The front wheel of a crawler track turns the chain round and keeps it in line. From its middle plane, the chain's rails run 19 to 44 mm out on each side; the chain's 29 mm bushings cross between them, their centres 30 mm beyond the running faces. The wheel turns on a 30 mm shaft in two bronze bushes, 38 mm outside and 22 mm long, with flanges of 45 mm, 3 mm thick, whose thrust faces lie 29 mm out. It needs a 55 mm face seal housing beyond each, for a seal whose lapped faces meet 40.5 mm out. The other half of each seal sits in a collar that stands still on the shaft: its 37 mm nose takes the bush's thrust, and its 62 mm rim starts 42 mm out. The wheel passes a frame slot 94 mm wide, and nothing may reach beyond 145 mm radius. The chain pulls it back with up to 47 kN when a stone is caught, and a kerb adds 16.4 kN upward. It must hold its own oil, and mud should not pack beside it. 240 wheels a year.

At 240 a year a sand-casting pattern costs less than forging dies for so large a wheel, and it gives the dished sides and web holes directly. The steel is 42CrMo4, so the treads can be hardened.

Two treads of 260 mm diameter carry the rails, 86 mm over both and so 4 mm clear of the slot at each side. Between them a ridge of 282 mm guides the chain. It is 34 mm wide at its root, 2 mm clear of each rail. On a straight run it stays 30 − 14.5 − 11 = 4.5 mm below the bushings.

A 14 mm web joins rim and hub. Four holes of about 44 mm let mud through and save mass, and the sloped sides draw from the sand.

Inside the hub a chamber, 60 mm across and 14 mm wide, holds about 30 cm³ of oil round the shaft. The bush seats and seal ramps are turned, and the bore is ground.

The model, in build123d:

```python
"""Idler wheel."""

import math
from build123d import *

BUSH_D = 38
BUSH_FLANGE = 45
BUSH_FLANGE_T = 3
SEAL_D = 55
SEAL_AT = 11.5
SEAL_GAP, SEAL_DEPTH, SEAL_RAMP, SEAL_LIP, SEAL_LIP_W = 3, 9.5, 10, 0.3, 2  # the housing of a 38 x 51 x 20 floating seal
COLLAR_D = 62
HUB_END = 16
IDLER_THRUST = 29
IDLER_R, IDLER_FACE, RIDGE_R = 130, 43, 141  # on a straight chain the ridge clears the bushings by 4.5
RIDGE_TOP, RIDGE_ROOT, IDLER_RIM_R, IDLER_WEB, IDLER_HUB_R = 14, 17, 117, 7, 40
WEB_HOLES, WEB_HOLE_D, WEB_HOLE_R = 4, 44, 79
IDLER_CHAMBER_D, IDLER_CHAMBER_W = 60, 14  # 30 cm3 of oil
LOW = (Align.CENTER, Align.CENTER, Align.MIN)


def tan(angle):
    return math.tan(math.radians(angle))


def outline(points, plane=Plane.XY):
    """A closed outline through points; a third number rounds that corner."""
    with BuildSketch(plane) as sketch:
        with BuildLine():
            Polyline(*[p[:2] for p in points], close=True)
        make_face()
        for x, y, r in (p for p in points if len(p) > 2):
            fillet(sketch.vertices().sort_by_distance((x, y, 0))[0], r)
    return sketch.sketch


def half_section(points):
    """Radius and height of a piece that is round about z."""
    return outline(points, Plane.XZ)


def both_ends(points):
    """Adds the mirror image, in the second coordinate, of a run of points."""
    return [*points, *[(a, -b, *r) for a, b, *r in reversed(points)]]


def seal_ramp(d, depth):
    return d / 2 - (depth - SEAL_LIP_W) * tan(SEAL_RAMP)


def seal_seat(face, way, d=SEAL_D):
    """One housing of a floating seal whose lapped faces lie at that station: lead-in, retaining lip, and the ramp on which the rubber ring loads the faces."""
    lip = d / 2 - SEAL_LIP
    points = [(d / 2 + 0.2, 0), (lip, 0.6), (lip, 1), (d / 2, SEAL_LIP_W), (seal_ramp(d, SEAL_DEPTH), SEAL_DEPTH, 0.8)]
    return [(r, face + way * (SEAL_GAP / 2 + depth), *corner) for r, depth, *corner in points]


def hub_bore(thrust):
    """From the bush's seat out to the labyrinth round the collar, at one end of the wheel's hub."""
    flange, mouth, floor, seat = BUSH_FLANGE / 2 + 1, COLLAR_D / 2 + 1, thrust - BUSH_FLANGE_T, seal_seat(thrust + SEAL_AT, -1)[::-1]
    return [(BUSH_D / 2, floor - 0.8), (BUSH_D / 2 + 0.8, floor), (flange, floor, 0.8), (flange, seat[0][1]), *seat, (mouth, seat[-1][1], 0.8), (mouth, thrust + HUB_END)]


IDLER_END = IDLER_THRUST + HUB_END
IDLER_TREAD = [(IDLER_R - 2, IDLER_FACE), (IDLER_R, IDLER_FACE - 2), (IDLER_R, RIDGE_ROOT), (RIDGE_R - 1.5, RIDGE_TOP), (RIDGE_R, RIDGE_TOP - 1.5)]
IDLER_LEAN = (IDLER_FACE - IDLER_WEB) * tan(7)
IDLER_DISH = [(IDLER_HUB_R, IDLER_END), (IDLER_HUB_R + IDLER_LEAN, IDLER_WEB, 8), (IDLER_RIM_R - IDLER_LEAN, IDLER_WEB, 8), (IDLER_RIM_R, IDLER_FACE)]


def web_holes():
    """Cast through the idler's web, with draft from its middle."""
    with BuildPart() as holes:
        with PolarLocations(WEB_HOLE_R, WEB_HOLES):
            Cone(WEB_HOLE_D / 2, WEB_HOLE_D / 2 + 1, IDLER_WEB + 1, align=LOW)
        mirror(about=Plane.XY)
    return holes.part


with BuildPart() as wheel:
    revolve(half_section(both_ends([(IDLER_CHAMBER_D / 2, IDLER_CHAMBER_W / 2), (BUSH_D / 2, IDLER_CHAMBER_W / 2), *hub_bore(IDLER_THRUST), *IDLER_DISH, *IDLER_TREAD])), Axis.Z)
    add(web_holes(), mode=Mode.SUBTRACT)

result = wheel.part
```
